At the front right corner of a stage's base stands a block that backs a clamp plate. Please design it; 150 a year, indoors in a cleanroom.

Datum: swivel axis, and the base's top face as z 0.

- Clamp plate: bears on the plane y −107, x 45 to 102, up to z 34. Its four M5 screws are at x 52 and 95, z 5 and 27, and reach 7.7 mm past that plane.
- Base: M4 screws from below at (76, −101.5), (95, −83) and (96, −52), 9 mm long above the base; Ø4 dowels at (62, −103) and (85, −103), which stay in the block.
- A Ø3 sleeved lead leaves through the right side at y −67, z 7.
- Keep clear: an upright that ends at x 45, the base's right edge at x 102, a host screw M6 at (62, −70), and a cable mount from y −43.5.

The load is the clamping force of the M5 screws.

An L shape backs the clamp plate over all but 0.3 mm of its width and leaves the host's M6 screw free. The front leg is 8 mm thick, so the 7.7 mm of M5 screw is all in thread. The side leg is 12 mm thick and takes two of the three base screws. A 28 mm radius joins the legs, centred within a millimetre of the M6 screw, and stiffens the corner.

The block measures 56.7 × 62 × 43 mm and ends at y −45, 1.5 mm short of the cable mount. At x 45 it would have no gap to the upright, which is dowelled to the base too, so a piece a little too long would keep the block from seating. Its left end therefore stands 0.3 mm back, at x 45.3. It is milled from 6061-T6, which is light and holds threads of this length, and anodised black. Outline, M4 threads and dowel holes are all cut from below in one set-up, so they agree with each other. The M5 threads and the Ø3.3 lead hole are then drilled from the sides in a jig.

The model, in CadQuery:

```python
"""Corner block, drawn from the brief's datum. Only LEAD_Z and CLAMP_Z count from the base's underside, PLATE_T lower."""

import cadquery as cq

PITCH = {2.5: 0.45, 3: 0.5, 4: 0.7, 5: 0.8, 6: 1}
CORE = {2.5: 2.05, 3: 2.5, 4: 3.3, 5: 4.2, 6: 5}
DOWEL_D = 4
DOWEL_IN = 6
PLATE_T = 7
FRONT = -107
EDGE_TAP = 11  # depth of the M4 threads in the block's underside
FRONT_X1 = 45
BLOCK_X0 = FRONT_X1 + 0.3  # clear of the upright, which is dowelled to the base too
BLOCK_X1, BLOCK_Y1, BLOCK_H = 102, -45, 43
BLOCK_LEG, BLOCK_ARM, BLOCK_R = 8, 12, 28  # front leg, side leg, the curve between them
BLOCK_SCREWS = [(76, -101.5), (95, -83), (96, -52)]
BLOCK_DOWELS = [(x, FRONT + BLOCK_LEG / 2) for x in (62, 85)]
LEAD_Y, LEAD_Z, LEAD_HOLE = -67, 14, 3.3  # way of the interlock leads, lined by their sleeve
CLAMP_Z = 21.5
CLAMP_X = (FRONT_X1 + BLOCK_X1) / 2
CLAMP_HOLES = [(x, y) for x in (-21.5, 21.5) for y in (-9.5, 12.5)]
CLAMP_TAP = 10


def bored(body, face, points, d, depth):
    """Round holes from a workplane whose normal points into the body."""
    return body.copyWorkplane(face).pushPoints(points).circle(d / 2).cutBlind(depth)


def blind_tapped(body, face, points, m, depth):
    body = bored(body, face, points, m, depth)
    return bored(body, face, points, CORE[m], depth + 3 * PITCH[m])


def dowel_hole(body, face, points, depth, d=DOWEL_D):
    body = bored(body, face, points, d, depth)
    return bored(body, face, points, d - 0.2, depth + 0.6)


BLOCK_OUTLINE = [
    (BLOCK_X0, FRONT),
    (BLOCK_X1, FRONT),
    (BLOCK_X1, BLOCK_Y1),
    (BLOCK_X1 - BLOCK_ARM, BLOCK_Y1),
    (BLOCK_X1 - BLOCK_ARM, FRONT + BLOCK_LEG),
    (BLOCK_X0, FRONT + BLOCK_LEG),
]
BLOCK_TAPS = [(CLAMP_Z + z - PLATE_T, CLAMP_X + x) for x, z in CLAMP_HOLES]  # (z, x)

underside = cq.Workplane("XY")
front = cq.Workplane("ZX", origin=(0, FRONT, 0))
side = cq.Workplane("ZY", origin=(BLOCK_X1, 0, 0))

block = (
    cq.Workplane("XY")
    .polyline(BLOCK_OUTLINE)
    .close()
    .extrude(BLOCK_H)
    .edges("|Z")
    .edges(cq.selectors.NearestToPointSelector((BLOCK_X1 - BLOCK_ARM, FRONT + BLOCK_LEG, BLOCK_H / 2)))
    .fillet(BLOCK_R)
)
block = blind_tapped(block, underside, BLOCK_SCREWS, 4, EDGE_TAP)
block = dowel_hole(block, underside, BLOCK_DOWELS, DOWEL_IN)
block = blind_tapped(block, front, BLOCK_TAPS, 5, CLAMP_TAP)
block = bored(block, side, [(LEAD_Z - PLATE_T, LEAD_Y)], LEAD_HOLE, BLOCK_ARM + 2)

result = block
```
